- Job: one long side of a toaster's outer shell. 600,000 a year.
- Datum: x from the toaster's middle, y outward from its centre plane, z above the worktop.
- End panels lap over its outer face at y = 82.9. Their edges are arcs through (x, z) = (±110.5, 28), (±104, 104) and (±92.5, 178.3). They are welded to it.
- It stands on a plastic ledge at z = 28.
- M3 screws come up at x = ±96, y = 72, into clip-on nuts that need a 4 mm hole.
- The top's skirt hangs outside it, down to 8 mm below a crown of radius 1,000 mm with its peak at z = 192.
- Two tabs from the top, 6 x 0.5 mm, come down at y = 77.5, on lines 2.6 degrees either side of the crown's middle. Their shoulders end 7.5 mm below the crown's centre line.
- Load: someone lifts the 1.9 kg toaster by this side alone.
- Warm, dry kitchen; visible outside.

The panel has to join four neighbours and still look plain, so the screws and the top's tabs meet flanges bent inward. I stamp it from 0.5 mm stainless 304 in a progressive die and paint the outside after the shell is welded.

Its ends run 3 mm under the end panels, which gives the welds a lap. The lower edge has an 8 mm hem, with a 16 mm wide ear at each screw. Lifted by one side, the toaster puts about 9 N on each ear, 10 mm from the bend: 90 Nmm on a section modulus of 0.67 mm³ is 135 MPa, which 304 carries.

Along the top, two brims 80 mm long and 10 mm wide follow the crown's slope. Each has a 7 x 1 mm slot, so a tab drops through and can be folded from inside. The bare edge between and beside the brims ends 2.5 mm above the skirt's lower edge, so the skirt hides it.

CAD program (CadQuery, mm):

```python
"""Side panel. Its face looks along +y."""

from math import sqrt
import cadquery as cq

BOTH = (1, -1)
SKIN = 0.5
HALF_W = 83.4
LEDGE_Z = 28
SEAM = [(110.5, LEDGE_Z), (104, 104), (92.5, 178.3)]
UNDERLAP, TUCK = 3, 2.5  # the sides lie under the ends, and all four under the top
CROWN_R = 1000
CROWN_Z = 192
SKIRT = 8
BRIM_Z, BRIM_L, BRIM_W, HEM_L, HEM_W = 184.5, 80, 10, 218, 8  # flanges along the sides' upper and lower edges
LUG_TURN = 2.6
LUG_Y = 77.5
EAR_W = 16
EAR_L = 6
FOOT_X = 96
FOOT_Y = 72
TAB_W = 6


def crown_z(x, y, rise=0):
    """Height of the crown, or of a surface that lies by rise above it."""
    return CROWN_Z - CROWN_R + sqrt((CROWN_R + rise) ** 2 - x * x - y * y)


def bent(z, leg_z, depth, width):
    """A flange with its outside at height z, bent inward from a leg in the face that ends at leg_z."""
    t = SKIN if leg_z > z else -SKIN
    return (
        cq.Workplane("YZ")
        .moveTo(face, leg_z)
        .lineTo(face, z + 2 * t)
        .tangentArcPoint((face - 2 * SKIN, z), relative=False)
        .lineTo(face - depth, z)
        .lineTo(face - depth, z + t)
        .lineTo(face - 2 * SKIN, z + t)
        .tangentArcPoint((face - SKIN, z + 2 * t), relative=False)
        .lineTo(face - SKIN, leg_z)
        .close()
        .extrude(width / 2, both=True)
    )


def along_crown(part, s):
    """Carries what is drawn under the middle of the crown to the lug on that side."""
    return part.rotate((0, 0, CROWN_Z - CROWN_R), (0, 1, CROWN_Z - CROWN_R), s * LUG_TURN)


face = HALF_W - SKIN
edge = [(x + UNDERLAP, z) for x, z in SEAM[:2]] + [(SEAM[2][0] + UNDERLAP, crown_z(SEAM[2][0] + UNDERLAP, face, TUCK - SKIRT))]
mirrored = [(-x, z) for x, z in edge]
notch_x, notch_z = HEM_L / 2 + 1, LEDGE_Z + 1.5

panel = (
    cq.Workplane("XZ", origin=(0, face, 0))
    .moveTo(*edge[0])
    .threePointArc(edge[1], edge[2])
    .threePointArc((0, crown_z(0, face, TUCK - SKIRT)), mirrored[2])
    .threePointArc(mirrored[1], mirrored[0])
    .lineTo(-notch_x, LEDGE_Z)
    .lineTo(-notch_x, notch_z)
    .lineTo(notch_x, notch_z)
    .lineTo(notch_x, LEDGE_Z)
    .close()
    .extrude(SKIN)
)
panel = panel.union(bent(LEDGE_Z, LEDGE_Z + 3, HEM_W, HEM_L))

# ears for the U-nuts
feet = [(FOOT_X, FOOT_Y), (-FOOT_X, FOOT_Y)]
ledge = cq.Workplane("XY", origin=(0, 0, LEDGE_Z))
ears = ledge.pushPoints(feet).rect(EAR_W, 2 * EAR_L).extrude(SKIN).edges("|Z").fillet(1)
holes = ledge.pushPoints(feet).circle(2).extrude(1, both=True)
panel = panel.union(ears).cut(holes)

# brims, slotted for the top's lugs
high = BRIM_Z - SKIN / 2
slot = cq.Workplane("XY", origin=(0, LUG_Y, high)).box(TAB_W + 1, 1, 2)
brim = bent(BRIM_Z, high - 4, BRIM_W, BRIM_L).cut(slot)
for s in BOTH:
    panel = panel.union(along_crown(brim, s))

result = panel
```
